Design the last shaft of a small gearmotor, used eight times per robot: 160,000 a year. All z values run along its axis, in mm.

- Back bearing: 6 × 10 × 3, z 13.6 to 16.6, slipped on and glued.
- Front bearing: 8 × 12 × 3.5, z 25.4 to 28.9, pressed on from the outboard end.
- Driving pinion: module 0.5, 10 teeth, shifted +0.4, centre distance 10.25, z 19.8 to 25.3. The ratio is 3.1.
- Room: the wheel in one piece with that pinion, z 16.9 to 19.8, comes within 3.9 mm of the shaft's axis. The spindle of another gear passes 8.2 mm from the axis, beside the teeth.
- Coupling, glass-filled nylon: sits from z 28.9 to 31.9, held by an M2 screw along the axis. It may fit in one angular position only, because the joint's zero depends on it.
- Angle magnet: Ø4 × 2, z 11.8 to 13.8, facing a sensor further inboard.

Peak torque is 1.3 N m. A side load of 20 N acts at z 43.9. Greased, indoors.

The pinion pushes with 1.3 N m / 7.75 mm = 168 N on 5 mm wide teeth, so the gear must be hardened steel. Gear, journals and spline in one piece leave no joint to slip. At 160,000 a year metal injection moulding forms teeth and spline directly; only the journals are ground and the screw's hole is drilled and tapped.

The gear has 31 teeth. The back journal is 5.98 mm, to slide into its bearing with glue, and the front one 8.005 mm, for a press fit. The spline's tip radius of 3.9 mm lets the front bearing pass over it.

The spline has ten places with one tooth left out, which is the key. Nine teeth share the torque: 1300 / 3.45 / 9 = 42 N each, about 17 MPa on the nylon. It ends 0.2 mm below the coupling's face, so the screw clamps the coupling and not the shaft.

The inner end is bored for the magnet and beyond it, which also thins the section for sintering.

CAD program (CadQuery, mm):

```python
"""Output shaft. The last gear with its journals, drawn finished. A stock above 0 is left on the journals' radius for grinding, and the screw's hole is then still to be drilled and tapped."""

import math
import cadquery as cq

FRONT_Z = 16.6
ROOF_Z = 25.4
INNER_BEARING, OUTER_BEARING = (6, 10, 3), (8, 12, 3.5)  # MR106 and MR128: bore, outside, width
INNER_BEARING_Z = FRONT_Z - INNER_BEARING[2]
MAGNET_Z = 11.8
SPLINES, SPLINE_R, SPLINE_ARC, SPLINE_TOP = 10, (3, 3.9), 15, 31.7  # places round the shaft; root and tip; degrees
STAGE_4 = (0.5, 10, 31)
SHIFT, BACKLASH = 0.4, 0.07  # in modules
LEVEL_4 = (20.1, 25.1)
JOURNALS = (INNER_BEARING[0] - 0.02, OUTER_BEARING[0] + 0.005)  # the back one slides into its bearing, the front one is pressed (k5)


def polar(r, angle):
    return r * math.cos(math.radians(angle)), r * math.sin(math.radians(angle))


def turn(*corners):
    """A profile of (radius, z) corners, revolved about Z."""
    return cq.Workplane("XZ").polyline(corners).close().revolve(360, (0, 0, 0), (0, 1, 0))


def bore(r, z0, z1, draft=0):
    """A round hole of radius r at z0 that narrows toward z1."""
    r1 = r - abs(z1 - z0) * math.tan(math.radians(draft))
    return turn((0, z0), (r, z0), (r1, z1), (0, z1))


def teeth(stage, z0):
    """Involute outline of a stage's wheel, with a tooth on its x axis."""
    m, z, shift, pressure = stage[0], stage[2], -SHIFT, math.radians(20)
    base, root, tip = m * z / 2 * math.cos(pressure), m * (z / 2 - 1.25 + shift), m * (z / 2 + 1 + shift)

    def involute(a):
        return math.tan(a) - a

    def half(r):
        return math.degrees((math.pi / 2 + 2 * shift * math.tan(pressure) - BACKLASH) / z + involute(pressure) - involute(math.acos(min(base / r, 1))))

    middle = (base + tip) / 2
    outline = cq.Workplane("XY", origin=(0, 0, z0)).moveTo(*polar(root, -half(root)))
    for k in range(z):
        a = 360 * k / z
        outline = (
            outline.lineTo(*polar(base, a - half(base)))
            .threePointArc(polar(middle, a - half(middle)), polar(tip, a - half(tip)))
            .lineTo(*polar(tip, a + half(tip)))
            .threePointArc(polar(middle, a + half(middle)), polar(base, a + half(base)))
            .lineTo(*polar(root, a + half(root)))
        )
        if k < z - 1:
            outline = outline.lineTo(*polar(root, a + 360 / z - half(root)))
    return outline.close()


def drive_spline(z0):
    """One tooth is left out, so that the coupling fits the shaft in one way only."""
    (root, tip), pitch, half = SPLINE_R, 360 / SPLINES, SPLINE_ARC / 2
    outline = cq.Workplane("XY", origin=(0, 0, z0)).moveTo(*polar(root, pitch - half))
    for k in range(1, SPLINES):
        a = k * pitch
        following = a + (pitch if k < SPLINES - 1 else 2 * pitch)
        outline = (
            outline.lineTo(*polar(tip, a - half))
            .threePointArc(polar(tip, a), polar(tip, a + half))
            .lineTo(*polar(root, a + half))
            .threePointArc(polar(root, (a + following) / 2), polar(root, following - half))
        )
    return outline.close()


stock = 0.0

inner, outer = (journal / 2 + stock for journal in JOURNALS)
foot, top = INNER_BEARING_Z - 0.4, ROOF_Z + OUTER_BEARING[2]

shaft = turn(
    (0, foot),
    (inner - 0.3, foot),
    (inner, foot + 0.3),
    (inner, FRONT_Z),
    (3.5, FRONT_Z),
    (3.55, LEVEL_4[0]),
    (4.5, LEVEL_4[0]),
    (4.5, ROOF_Z),
    (outer, ROOF_Z),
    (outer, top - 0.3),
    (SPLINE_R[1] + 0.03, top - 0.05),
    (0, top - 0.05),
)
shaft = shaft.union(teeth(STAGE_4, LEVEL_4[0]).extrude(LEVEL_4[1] - LEVEL_4[0]))
shaft = shaft.cut(turn((3.55, LEVEL_4[0]), (5.8, LEVEL_4[0]), (5.7, LEVEL_4[0] + 2.4), (3.65, LEVEL_4[0] + 2.4)))
shaft = shaft.union(drive_spline(top - 0.1).extrude(SPLINE_TOP - top + 0.1))
shaft = shaft.cut(bore(2.03, foot, MAGNET_Z + 2))
shaft = shaft.cut(bore(1.5, MAGNET_Z + 2, LEVEL_4[0] + 2, 0.6))
if stock:
    shaft = shaft.cut(bore(0.75, SPLINE_TOP, SPLINE_TOP - 6, 0.5))  # lead for the drill
else:
    shaft = shaft.cut(turn((0, SPLINE_TOP - 8), (0.8, SPLINE_TOP - 7.5), (0.8, SPLINE_TOP), (0, SPLINE_TOP)))
    shaft = shaft.cut(bore(1, SPLINE_TOP, SPLINE_TOP - 6))  # M2

result = shaft
```
